In the back of a sheet-steel control box is a service opening, 140 mm wide and 170 mm high, through which a fitter reaches the console's lock from behind. It has to be closed from outside so that students cannot touch the 220 V wiring without first using a tool. Four 2.3 mm pilot holes for 2.9 mm tapping screws lie round the opening on a rectangle of 155 × 185 mm with the same centre; the wall is flat there, the box stands indoors, and 40 covers a year are wanted.

Nothing loads this cover except a hand, so a flat plate is enough: 170 × 200 mm, laser-cut from 1.5 mm DC01 and powder-coated.

It laps the opening by 15 mm on every side. The screws sit in the middle of that lap, 7.5 mm from the opening's edge and 7.5 mm from the cover's, so their heads bear fully on metal that is backed by the wall.

The holes are 3.4 mm for 2.9 mm screws. That half millimetre lets all four start in their pilot holes even if the two patterns differ slightly.

Screws rather than a latch keep the wiring behind a tool, and the hatch is opened only for service. The corners are rounded to 6 mm and the plate is tumbled before coating, since its edge stands proud of the box where people pass.

The part in build123d (millimetres):

```python
"""Hatch cover."""

from functools import cache
from build123d import *

X, Y, Z = Vector(1, 0, 0), Vector(0, 1, 0), Vector(0, 0, 1)
CUT = Mode.SUBTRACT
BOTH = (-1, 1)
CLEAR = {3: 3.4, 4: 4.5, 5: 5.5, 6: 6.6, 8: 9, 10: 11, 12: 13.5}  # ISO 273, medium


def at(point, axis=Z, turn=0):
    """The place of a piece whose own z runs along axis. Its own x lies along y if the axis is x, else along x."""
    axis = Vector(axis).normalized()
    first = Y if abs(axis.X) > 0.999 else X
    return Plane(point, first - axis * first.dot(axis), axis).location * Rot(Z=turn)


def corners(a, b):
    return [(i * a / 2, j * b / 2) for i in BOTH for j in BOTH]


def about(size, middle=0):
    return middle - size / 2, middle + size / 2


PANEL_T = 1.5
HATCH = (140, 170)
HATCH_LAP = 15
HATCH_SCREWS = corners(*[size + HATCH_LAP for size in HATCH])


def across(x):
    """Sketch plane (y, z) at x; it extrudes toward +x."""
    return Plane.YZ.offset(x)


def side(y):
    """Sketch plane (x, z) at y; it extrudes toward -y."""
    return Plane.XZ.offset(-y)


def level(z):
    return Plane.XY.offset(z)


def block(x, y, z, mode=Mode.ADD, r=0, along=Z):
    """A block between three pairs of limits, its edges along one axis rounded by r."""
    (u, v, w), plane, way = ((y, z, x), across, 1) if along == X else ((x, z, y), side, -1) if along == Y else ((x, y, z), level, 1)
    with BuildSketch(plane(min(w) if way > 0 else max(w))) as sketch:
        with Locations((sum(u) / 2, sum(v) / 2)):
            size = abs(u[1] - u[0]), abs(v[1] - v[0])
            RectangleRounded(*size, r) if r else Rectangle(*size)
    extrude(sketch.sketch, abs(w[1] - w[0]), mode=mode)


def rods(d, starts, axis, length, mode=Mode.ADD):
    with Locations(*[at(p, axis) for p in starts]):
        Cylinder(d / 2, length, align=(Align.CENTER, Align.CENTER, Align.MIN), mode=mode)


def holes(d, mouths, axis, depth):
    rods(d, mouths, axis, depth, CUT)


@cache
def make_hatch_cover():
    with BuildPart() as part:
        block(*[about(size + 2 * HATCH_LAP) for size in HATCH], (0, PANEL_T), r=6)
        holes(CLEAR[3], [(u, v, 0) for u, v in HATCH_SCREWS], Z, PANEL_T)
    return part.part


result = make_hatch_cover()
```
